Each plug-in battery module has a moulded plug at its rear. You design its minus conductor: a blade for the cabinet's socket at one end, a connection for the module's wire at the other. 36,000 a year.

Distances are from the plug's back face, positive toward its mouth, on the blade's centre line.
- The plug's floor is 3 mm thick, with a slot 0.9 × 10.1. In front of it lies a pocket whose mouth is at 43.
- A test finger reaches 17 mm into the pocket and must stay at least 5 mm from the metal.
- The socket's two jaws grip a blade 0.8 thick and 10 wide, and close at 12.
- The wire ends in an insulated push-on terminal for a 6.3 × 0.8 tab and arrives from behind. Pushing it on takes up to 80 N.
- A moulded ledge lies 6.75 above the centre line behind the plug.

Current: up to 31 A, behind a 40 A fuse. The part must go in without a tool or screw.

Blade and tab are both 0.8 mm thick, so the whole conductor can be one flat blank with no bend. At 36,000 a year a blanking die pays, and it cuts the locking features at no extra cost.

The blade ends at 21, which is 22 mm inside the mouth and 5 beyond the finger. The jaws close 9 mm behind its tip.

Shoulders 1 mm high on both edges stop against the plug's back and take the push of the terminal. In front of the floor a barb snaps out, 0.55 mm high, on a sprung lance 14 mm long and 0.8 wide. Passing the slot bends it by 0.5 mm: 3 × 128,000 × 0.5 × 0.8 / (2 × 14²) = 390 MPa. Hard pure copper yields at about 320, so I use CuCr1Zr, which is stronger and still conducts well.

The barb's back stands 3.2 from the shoulders, and the floor is 3.0 thick. Without this play of 0.2, a floor moulded 0.1 too thick would keep the barb in the slot, and the blade could slide back out. Now the barb clears such a floor by 0.1.

The tab is the smallest section, 5 mm², and carries 31 A at 6.2 A/mm². Tin keeps the contact faces from oxidising.

CAD program (FreeCAD, mm):

```python
"""Minus strap. A blade for the cabinet's socket, with a tab for the module's wire; the plug's back is y = 0, the blade's centre line z = 0."""

import FreeCAD as App
import Part
from FreeCAD import Vector

TAB_W = 6.3
TAB_L = 9
STRAP_T = 0.8
STRAP_W = 10
PLUG_Y = 704.5
BLADE_RECESS = 22
BARB = 0.55
BARB_PLAY = 0.2  # the barb snaps out even before a floor moulded slightly thick
LANCE_L = 14
BLADE_TIP = PLUG_Y - BLADE_RECESS
PLUG_L = 43
POCKET_D = 40


def plate(points):
    """A plate as thick as the strap, from its outline in y, z."""
    outline = [Vector(0, y, z) for y, z in points]
    return Part.Face(Part.makePolygon(outline + outline[:1])).extrude(Vector(STRAP_T, 0, 0))


def blade(start, top, heel=0):
    """In y, z of a piece that stands at start along the module: the plug's blade, with shoulders behind the plug's floor and a sprung lance before it."""
    tip, back, catch = BLADE_TIP - start, PLUG_Y - PLUG_L - start, PLUG_Y - POCKET_D + BARB_PLAY - start
    shoulder, point = [(heel, 0), (back - 4, 0), (back - 3, 1), (back, 1), (back, 0)], [(tip - 1.5, 0), (tip, -1.5)]
    lance = [(catch - 1, 0), (catch - 1, -STRAP_T - 1), (catch + LANCE_L, -STRAP_T - 1), (catch + LANCE_L, -STRAP_T), (catch, -STRAP_T), (catch, BARB), (catch + 2, 0)]
    lower = [(y, top - STRAP_W - out) for y, out in shoulder + point]
    upper = [(y, top + out) for y, out in reversed(shoulder + lance + point)]
    return plate(lower + upper)


def push_on_tab(at, heading):
    """A quick-connect tab 6.3 x 0.8 in the strap's plane."""
    half = TAB_W / 2
    tab = plate([(0, -half), (TAB_L - 1, -half), (TAB_L, 1 - half), (TAB_L, half - 1), (TAB_L - 1, half), (0, half)])
    tab.Placement = App.Placement(Vector(0, *at), App.Rotation(Vector(1, 0, 0), heading))
    return tab


strap = blade(PLUG_Y - PLUG_L, STRAP_W / 2, -STRAP_W)
strap = strap.fuse(push_on_tab((-STRAP_W, 0), 180)).removeSplitter()

result = strap
Part.show(result)
```
